The rotor core of an eight-pole servo motor is 60 mm long and made in two packs of 30. Design the sheet that both are built from. We make 20,000 motors a year.

Shaft: 25.03 across, with one keyway 4 wide whose floor is 11.1 from the axis. The core is pressed on and passes 12 N m peak at up to 3,000 rpm.

Magnets: each pack carries eight tiles, 3.5 thick, bonded to a 50 mm outside diameter. Each tile covers 38°, and they need even spacing while the adhesive cures.

To cancel cogging, the poles of one pack must stand 7.5° from those of the other, with both packs on the same keyway. I want a single sheet and no loose ones: each pack should be handled as one piece.

A 60 mm core in 0.5 mm electrical steel M400-50A takes 120 sheets, or 2.4 million a year. That means a progressive die which stacks the sheets as it blanks them.

Eight pegs, 2 across and 0.25 high, are half-sheared on a 37 mm circle. Each grips the pit in the sheet before it by 0.02, so a pack holds together without glue.

If every sheet had pegs, the die would also lock each pack to the one before it. So counted punches pierce the eight spots right through, 2 across, in the first sheet of every 60; the model builds it as `first_sheet`, and the common one as its result. That sheet is the one exception to the single sheet: it comes from the same die, grips its own pack by the next sheet's pegs and leaves the last one free.

The 25 bore presses on the shaft. A tongue 3.9 wide, reaching in to 11.3 from the axis, runs in the keyway. At 12 N m the tongues share about 1,000 N, or 8 N a sheet.

Between the magnets stand eight ribs, 1 high and 2.8 wide. The 7° gaps are 3.1 wide at that diameter, so the ribs space the tiles without pinching them.

The poles are set 3.75° off the tongue. A pack that is turned over has them 3.75° off the other way, which gives the 7.5° from one die.

The model, in FreeCAD:

```python
"""Rotor lamination: the result is the common sheet, and first_sheet is the one that begins each pack."""

import math
import FreeCAD as App
import Part
from FreeCAD import Vector

SHEET = 0.5
SLOTS = 12
PEG_D = 2
PEG_HIGH = 0.25
PEG_GRIP = 0.02
POLES = 8
CORE_D = 50
CORE_BORE = 25
TONGUE_WIDE = 3.9
TONGUE_TIP = 11.3
POLE_RIB_WIDE, POLE_RIB_HIGH, ROTOR_PEG_CIRCLE = 2.8, 1, 37
SKEW = 360 / math.lcm(SLOTS, POLES) / 2
Z_AXIS = Vector(0, 0, 1)


def polar(radius, angle):
    return radius * math.cos(math.radians(angle)), radius * math.sin(math.radians(angle))


def circle_of(diameter, count):
    return [polar(diameter / 2, 360 * k / count) for k in range(count)]


def bored(diameter, start, end):
    """One cylinder at each peg spot."""
    return [Part.makeCylinder(diameter / 2, end - start, Vector(x, y, start)) for x, y in ROTOR_PEG_SPOTS]


def rounded_bar(start, length, width, rounding):
    """A bar of sheet along x, with its upright edges rounded."""
    bar = Part.makeBox(length, width, SHEET, Vector(start, -width / 2, 0))
    return bar.makeFillet(rounding, [e for e in bar.Edges if e.BoundBox.ZLength > SHEET / 2])


ROTOR_PEG_SPOTS = circle_of(ROTOR_PEG_CIRCLE, POLES)


def rotor_blank():
    """The poles stand half the skew off the tongue, so that a pack that is turned over is skewed the other way."""
    first_rib = 180 / POLES + SKEW / 2
    # the seam of the core lies under the first rib
    core = Part.makeCylinder(CORE_D / 2, SHEET).rotated(Vector(), Z_AXIS, first_rib)
    rib = rounded_bar(CORE_D / 2 - POLE_RIB_HIGH, 2 * POLE_RIB_HIGH, POLE_RIB_WIDE, 0.3)
    # ribs that space the magnets
    ribs = [rib.rotated(Vector(), Z_AXIS, first_rib + 360 * k / POLES) for k in range(POLES)]
    bore = Part.makeCylinder(CORE_BORE / 2, SHEET)
    tongue = rounded_bar(TONGUE_TIP, TONGUE_WIDE, TONGUE_WIDE, 0.3)
    return core.multiFuse(ribs).cut(bore).fuse(tongue).removeSplitter()


blank = rotor_blank()

sheet = blank.multiFuse(bored(PEG_D + PEG_GRIP, SHEET, SHEET + PEG_HIGH))
sheet = sheet.cut(bored(PEG_D, 0, PEG_HIGH)).removeSplitter()

# one in 60: its holes take the next sheet's pegs, and it has none to grip the pack before
first_sheet = blank.cut(bored(PEG_D, 0, SHEET))

result = sheet
Part.show(result)
```
